- Job: lid of the sealed electronics box on a spraying drone, and the deck for its autopilot. It comes off for service.
- Datum: centre of the hatch, x forward, y left.
- Hatch below: 172 × 172 mm, corner radius 30 mm, in a flat plate with M3 threads at (±92, ±36) and (±36, ±92).
- Seal: 3 mm closed-cell foam under the rim, squeezed to 2 mm by distance rings of 6 mm diameter at the threads.
- Carried on top: autopilot, 62 × 42 mm, 60 g; radio, 26 × 42 mm, 18 g; a 35 g receiver on two M3 posts at (44, ±29).
- A 5 mm cable rises at (−29, 62) through a grommet for a 9 mm hole.
- Room: screw heads of 5.5 mm diameter stand on the plate at (±108, ±22), (±22, ±108), (±102, ±79) and (±79, ±102).
- Rinse water and crop spray reach it. 200 a year.

The lid has to press a foam ring evenly and carry just over 100 g, so a flat sheet does the whole job. I cut it by laser from 2 mm 5052-H32, which stands up well to wet chemicals, and anodise it. There are no bends and no tooling.

It laps the hatch by 12 mm all round, which makes it 196 mm square. The corners get 30 + 12 = 42 mm radius, so the foam keeps the same width there. The 6 mm rings sit in the middle of that lap with 3 mm of foam on either side. The edge at 98 mm stays inside the nearest screw heads, which begin at 99 mm.

All screw holes are 3.4 mm, for M3 with some play: eight at the rim and two for the posts. The cable's hole is 9 mm. The sheet weighs about 0.2 kg.

The model, in CadQuery:

```python
"""Avionics tray."""

import math
import cadquery as cq

CLEAR = {3: 3.4, 4: 4.5, 5: 5.5, 6: 6.6}
HATCH_HALF, HATCH_R = 86, 30  # the opening in the upper plate, over every plug and terminal
TRAY_T, TRAY_LAP, TRAY_SCREW_AT = 2, 12, 36
TRAY_PORT = (9, -29, 62)  # diameter and place of the way up for the autopilot's loom
GNSS_X = 44
GNSS_POST_Y = 29


def polar(r, degrees):
    return r * math.cos(math.radians(degrees)), r * math.sin(math.radians(degrees))


def turned(point, degrees):
    c, s = polar(1, degrees)
    return point[0] * c - point[1] * s, point[0] * s + point[1] * c


def both(half):
    return -half, half


SIDES = (0, 90, 180, 270)
TRAY_HOLES = [turned((HATCH_HALF + TRAY_LAP / 2, y), side) for side in SIDES for y in both(TRAY_SCREW_AT)]
GNSS_HOLES = [(GNSS_X, y) for y in both(GNSS_POST_Y)]
TRAY_OUTLINE = (2 * (HATCH_HALF + TRAY_LAP), 2 * (HATCH_HALF + TRAY_LAP), HATCH_R + TRAY_LAP)

width, depth, corner_r = TRAY_OUTLINE

tray = (
    cq.Workplane("XY")
    .box(width, depth, TRAY_T, centered=(True, True, False))
    .edges("|Z")
    .fillet(corner_r)
)
holes = (
    cq.Workplane("XY")
    .pushPoints(TRAY_HOLES + GNSS_HOLES)
    .circle(CLEAR[3] / 2)
    .extrude(TRAY_T)
)
port = cq.Workplane("XY").center(*TRAY_PORT[1:]).circle(TRAY_PORT[0] / 2).extrude(TRAY_T)

result = tray.cut(holes).cut(port)
```
